One of two jaws that grip a plastic runner of up to 1 kg as a robot pulls it out of a mould; 400 a year. It swings on a fixed 5 mm pin, 9 mm beside the gripper's middle plane, in a housing slot 8.3 mm wide that ends 13 mm below the pin. A 4 mm pin, fixed in the jaw 24 mm above the pivot and 5.5 mm further out when shut, takes links on both faces. They push it outwards with 340 N and down with 94 N. The runner is held between 23 and 47 mm below the pivot. The opposite jaw has vee teeth at 4 mm pitch that reach 0.75 mm past the middle; its first groove lies 2 mm up from the tip. Runners are warm, smooth and vary in thickness.

The link forces turn the jaw with 340 x 24 + 94 x 5.5 = 8,700 N mm, which gives about 250 N in the middle of the grip, 35 mm below the pivot. The teeth must not wear under that, so the jaw is C45, milled from bar, with induction-hardened teeth and nickel plating.

The shank is 8 mm thick to swing in the 8.3 mm slot. Below the housing it widens to 20 mm, so that it catches a thin runner which hangs a little off centre. At the pivot the shank is about 13 mm wide, and the moment stresses it to some 40 MPa beside the hole.

The vee grooves are 1.8 mm deep. The first is centred on the tip's end, half a pitch from the opposite jaw's, so the crests of each jaw enter the other's grooves and even a thin runner is held. The pivot hole is reamed to 5.1 mm to turn freely; the link pin's hole, 3.98 mm, holds its pin tight.

The part in build123d (millimetres):

```python
"""Counter jaw."""

import math
from dataclasses import dataclass
from build123d import *

HERE = Location()


def pressed(d):
    """The reamed hole that holds an m6 dowel."""
    return round(d - 0.02, 2)


@dataclass
class Cylinder21287:
    """A compact air cylinder with the faces of ISO 21287."""

    bore: int
    stroke: int
    width: float
    length: int
    holes: float
    through: float
    rod: int
    nose: int
    rod_thread: int
    port: float
    port_z: float
    reeds: tuple  # where its reed switches sit, from the back


GRIP_CYLINDER = Cylinder21287(20, 10, 35.5, 47, 22, 4.2, 10, 6, 6, 5, 6, (25,))
JAW_T = 8
LINK_L = 15
LINK_PIN = (4, 16)
JAW_PIN = (5, 35)
CLEVIS_L = 13
GRIP_TRAVEL = GRIP_CYLINDER.stroke - 1  # the jaws meet before the piston bottoms
CLEVIS_Z = -GRIP_CYLINDER.nose - GRIP_TRAVEL
TOGGLE_Z, TOGGLE_DROP = CLEVIS_Z - CLEVIS_L, 4
KNUCKLE_X = math.sqrt(LINK_L**2 - TOGGLE_DROP**2)
JAW_X, JAW_Z, JAW_L, JAW_TIP_W, JAW_TIP_L = 9, -56, 47, 20, 24
JAW_PITCH, JAW_GROOVE, JAW_MESH = 4, 1.8, 0.75  # vee teeth; those of one jaw reach past the middle, into the grooves of the other
JAW_STAGGER = {"Jaw": JAW_PITCH // 2, "Counter jaw": 0}  # from the tip to the first groove


def outline(*corners):
    """A sketch through corners (x, y), rounded where a third number gives a radius."""
    with BuildSketch() as sketch:
        Polygon(*[corner[:2] for corner in corners], align=None)
        for x, y, radius in (corner for corner in corners if len(corner) == 3):
            fillet(sketch.vertices().sort_by_distance((x, y, 0))[0], radius)
    return sketch.sketch


def slab(plane, sketch, thickness, mode=Mode.ADD):
    extrude(plane * sketch, amount=abs(thickness), dir=plane.z_dir * math.copysign(1, thickness), mode=mode)


def block(x0, x1, y0, y1, z0, z1, mode=Mode.ADD):
    with Locations(((x0 + x1) / 2, (y0 + y1) / 2, (z0 + z1) / 2)):
        Box(abs(x1 - x0), abs(y1 - y0), abs(z1 - z0), mode=mode)


def boss(d, z0, z1, *places, mode=Mode.ADD):
    with Locations(*[place * Pos(0, 0, (z0 + z1) / 2) for place in places or [HERE]]):
        Cylinder(d / 2, abs(z1 - z0), mode=mode)


def bore(d, z0, z1, *places):
    boss(d, z0, z1, *places, mode=Mode.SUBTRACT)


KNUCKLE = (KNUCKLE_X - JAW_X, TOGGLE_Z - TOGGLE_DROP - JAW_Z)


def jaw_grooves(piece):
    return range(JAW_STAGGER[piece] - JAW_L, JAW_TIP_L - JAW_L + 1, JAW_PITCH)


piece = "Counter jaw"

crest, tip, (x, y) = -JAW_X - JAW_MESH, JAW_TIP_L - JAW_L, KNUCKLE
with BuildPart() as jaw:
    slab(Plane.XY.offset(-JAW_TIP_W / 2), outline((crest, -JAW_L), (crest + 7, -JAW_L, 2), (7, -16, 10), (6.5, 4, 8), (x + 4.5, y + 4.5, 3.5), (x - 4.5, y + 4.5, 3.5),
                                                  (-6.5, 2, 6), (-5.5, tip + 5, 4.5), (crest, tip)), JAW_TIP_W)
    for way in (-1, 1):
        block(-JAW_L, JAW_L, tip + 2, JAW_L, way * JAW_T / 2, way * JAW_TIP_W, Mode.SUBTRACT)
    for z in jaw_grooves(piece):
        slab(Plane.XY.offset(-JAW_TIP_W / 2), outline((crest + JAW_GROOVE, z), (crest, z + JAW_GROOVE), (crest, z - JAW_GROOVE)), JAW_TIP_W, Mode.SUBTRACT)
    bore(JAW_PIN[0] + 0.1, -JAW_T, JAW_T)
    bore(pressed(LINK_PIN[0]), -JAW_T, JAW_T, Pos(x, y, 0))

result = jaw.part
```
